We need 6,000 a year of the turning disc of a motor's holding brake, which carries a bonded lining on each side (59 × 49 × 1 mm), slides on a splined hub and passes on up to 10.8 N m. From the disc's front rubbing face, the lined thickness is 4 mm; the hub's involute spline (module 1.5, 16 teeth, 30°, 25.5 mm over its tips and 21.8 at its roots, its teeth 0.08 mm thinner than nominal on the pitch circle, for play) begins 0.75 mm back and runs on past the disc. Fixed posts and screw heads stand from 30 mm radius outwards, the shaft turns at up to 6000 r/min with the brake free, and the linings may wear by 0.18 mm in all.

The disc should be light, slide dry on steel and need no teeth cut. Phenolic, hot pressed with its spline and then faced on both sides, does all three.

It is 59 mm across, the same as the linings, and so runs 0.5 mm inside the posts. Under the linings the rim is 2 mm thick. Further in, the web is 3.4 mm, which gives the spline more length yet lies 0.3 mm below each rubbing face, more than the wear allowed. The step between web and rim lies 0.5 mm inside the linings' bore, which leaves room for glue.

The disc's teeth reach in to 22.5 mm and their roots lie at 26.2 mm, so only the flanks touch. 10.8 N m at 12 mm radius is 900 N. Over 16 flanks, 1.5 mm high and 2.95 mm long, that is 13 MPa.

The part in OpenSCAD (millimetres):

```openscad
// Friction disc.

$fn = 180;

DISC_T = 4;
// the disc's thickness is over its linings
DISC_D = 59;
DISC_WEB_T = 3.4;
LINING_BORE = 49;
LINING_T = 1;
SPLINE_MODULE = 1.5;
SPLINE_TEETH = 16;
SPLINE_ANGLE = 30;

function polar(r, degrees) = r * [cos(degrees), sin(degrees)];

// Centre of the circle through three points.
function arc_centre(a, b, c) =
    let (u = b - a, v = c - a)
    a + [v.y * (u * u) - u.y * (v * v), u.x * (v * v) - v.x * (u * u)] / (2 * cross(u, v));

// Points of the arc from a through b to c, without c; the arc is under half a turn.
function arc(a, b, c, n = 8) =
    let (o = arc_centre(a, b, c), p = a - o, q = c - o, sweep = atan2(cross(p, q), p * q))
    [for (i = [0 : n - 1]) let (t = sweep * i / n)
        o + [p.x * cos(t) - p.y * sin(t), p.x * sin(t) + p.y * cos(t)]];

// Involute spline of 30 degrees between two radii; thicker is added to each tooth on the pitch circle.
module spline_outline(root, tip, thicker) {
    pitch = SPLINE_MODULE * SPLINE_TEETH / 2;
    base = pitch * cos(SPLINE_ANGLE);
    function involute(r) = tan(acos(base / r)) - acos(base / r) * PI / 180;
    function half(r) = ((PI * SPLINE_MODULE / 2 + thicker) / (2 * pitch) + involute(pitch) - involute(r)) * 180 / PI;
    step = 360 / SPLINE_TEETH;

    polygon([for (k = [0 : SPLINE_TEETH - 1]) let (a = k * step) each concat(
        arc(polar(root, a - half(root)), polar(pitch, a - half(pitch)), polar(tip, a - half(tip))),
        arc(polar(tip, a - half(tip)), polar(tip, a), polar(tip, a + half(tip))),
        arc(polar(tip, a + half(tip)), polar(pitch, a + half(pitch)), polar(root, a + half(root))),
        arc(polar(root, a + half(root)), polar(root, a + step / 2), polar(root, a + step - half(root)))
    )]);
}

LINING_SEAT_R = LINING_BORE / 2 - 0.5;
stock = 0;

web = (DISC_T - DISC_WEB_T) / 2;
seat = LINING_T - stock;
r = DISC_D / 2;
side = [[0, web], [LINING_SEAT_R - LINING_T + web, web], [LINING_SEAT_R - stock, seat], [r, seat]];

difference() {
    rotate_extrude()
        polygon(concat(side, [for (i = [len(side) - 1 : -1 : 0]) [side[i].x, DISC_T - side[i].y]]));
    linear_extrude(DISC_T)
        spline_outline(11.25, 13.1, 0);
}
```
